In a shower toilet, mains water falls freely into this small tank, and a pump draws from it. The tank must overflow safely if the pump stops.

Datum: tank centre in plan, bowl's rim for height; y negative forwards, mm.
- Overflow edge at z 10, passing 0.8 l/min with no more than 6 mm of water above it. It spills to the right, into a drained well.
- At least 25 ml below that edge.
- Lid: closes the top at z 45 for good, and carries the inlet.
- Outlet: 4 × 7 mm silicone hose leaving to the right at y 5, z −23.
- Two posts for 2.9 mm screws at y ±19, tops at z −23.
- Descaler is poured in from the front through a 14 mm hole at x 0, z 37.
- The well's wall stands 20.8 mm left of centre, its floor at z −32.
- 30,000 a year.

The overflow sets the shape. A rectangular notch in the right wall, about 18 mm wide at its foot, runs from the top down to z 10. At 0.8 l/min the water stands just under 6 mm deep in it, and it clogs less easily than a small round hole.

The tank is 40 × 28 mm outside and reaches down to z −29, so it holds about 29 ml below the notch: some 3 seconds of pumping at 0.6 l/min. A second notch in the front wall lets descaler in. Its foot is at z 30, well above the overflow.

Polypropylene withstands descaler and welds to a lid of the same plastic. The tank is injection moulded, and the draft thins its walls from 2.7 mm at the parting to 1.5 mm at the top. The parting runs through the two screw ears and the outlet's axis at z −23, so only the outlet's 3 mm bore needs a slide. The hose barb is moulded on, which saves a joint under water.

The part in FreeCAD (millimetres):

```python
"""Tank. Its weir spills into the well; a notch in its front lets descaler in."""

import math

import FreeCAD as App
import Part
from FreeCAD import Vector

SIDES = (-1, 1)
DRAFT = 1
CLEAR = 3.5
PLUG_D = 14.3
DESCALE_AT = (-62, 37)
BARB_L = 14
BARB_D = 5
BARB_BORE = 3
TANK = (40, 28)
TANK_EARS = [(0, s * 19) for s in SIDES]
TANK_Z = -23
WEIR_Z = 10
TANK_TOP = 45
TANK_PORT = Vector(TANK[0] / 2, 5, TANK_Z)

X = Vector(1, 0, 0)
Z = Vector(0, 0, 1)


def outline(length, width, radius, centre):
    """Horizontal rectangle about centre, its corners rounded if radius > 0."""
    x, y = length / 2 - radius, width / 2 - radius
    corners = [centre + Vector(*p) for p in [(x, y, 0), (-x, y, 0), (-x, -y, 0), (x, -y, 0)]]
    if radius == 0:
        return Part.makePolygon(corners + corners[:1])
    arcs = [Part.makeCircle(radius, c, Z, 90 * i, 90 * i + 90) for i, c in enumerate(corners)]
    edges = []
    for i, arc in enumerate(arcs):
        edges.append(Part.makeLine(arcs[i - 1].Vertexes[-1].Point, arc.Vertexes[0].Point))
        edges.append(arc)
    return Part.Wire(edges)


def drafted(length, width, radius, centre, height, taper):
    """Block that narrows by taper degrees a side, up or down from centre."""
    inset = abs(height) * math.tan(math.radians(taper))
    near = outline(length, width, radius, centre)
    far = outline(
        length - 2 * inset,
        width - 2 * inset,
        radius - inset if radius else 0,
        centre + Vector(0, 0, height),
    )
    return Part.makeLoft([near, far], True, True)


walls = drafted(TANK[0], TANK[1], 4, Vector(0, 0, TANK_Z), TANK_TOP - TANK_Z, 0.5)
base = drafted(TANK[0], TANK[1], 4, Vector(0, 0, TANK_Z), -6, DRAFT)
bottom = min(base.Faces, key=lambda f: f.CenterOfMass.z)
base = base.makeFillet(2, bottom.Edges)

r = BARB_D / 2
profile = [
    (-2, 0),
    (-2, r + 0.1),
    (BARB_L - 5, r),
    (BARB_L - 4.5, r + 0.25),
    (BARB_L, r - 0.2),
    (BARB_L, 0),
]
points = [TANK_PORT + Vector(x, y, 0) for x, y in profile]
barb = Part.Face(Part.makePolygon(points + points[:1])).revolve(TANK_PORT, X, 360)
bore_l = BARB_L + 5
barb_bore = Part.makeCone(
    BARB_BORE / 2,
    BARB_BORE / 2 - bore_l * math.tan(math.radians(0.5)),
    bore_l,
    TANK_PORT + Vector(BARB_L, 0, 0),
    Vector(-1, 0, 0),
)

slot = Part.Wire([
    Part.makeLine(Vector(4, -19, TANK_Z), Vector(4, 19, TANK_Z)),
    Part.Arc(Vector(4, 19, TANK_Z), Vector(0, 23, TANK_Z), Vector(-4, 19, TANK_Z)).toShape(),
    Part.makeLine(Vector(-4, 19, TANK_Z), Vector(-4, -19, TANK_Z)),
    Part.Arc(Vector(-4, -19, TANK_Z), Vector(0, -23, TANK_Z), Vector(4, -19, TANK_Z)).toShape(),
])
ears = Part.Face(slot).extrude(Vector(0, 0, 2))
for x, y in TANK_EARS:
    ears = ears.cut(Part.makeCylinder(CLEAR / 2, 4, Vector(x, y, TANK_Z - 1)))

cavity = drafted(
    TANK[0] - 2 * 2.1,
    TANK[1] - 2 * 2.1,
    2,
    Vector(0, 0, TANK_TOP),
    TANK_Z - 3.6 - TANK_TOP,
    0.5,
)
weir = drafted(10, 19, 0, Vector(TANK[0] / 2, 0, TANK_TOP), WEIR_Z - TANK_TOP, DRAFT)
notch = drafted(
    PLUG_D,
    10,
    0,
    Vector(0, -TANK[1] / 2, TANK_TOP),
    DESCALE_AT[1] - PLUG_D / 2 - TANK_TOP,
    DRAFT,
)

result = (
    walls.fuse(base)
    .fuse(barb)
    .fuse(ears)
    .cut(cavity)
    .cut(barb_bore)
    .cut(weir)
    .cut(notch)
    .removeSplitter()
)
Part.show(result)
```
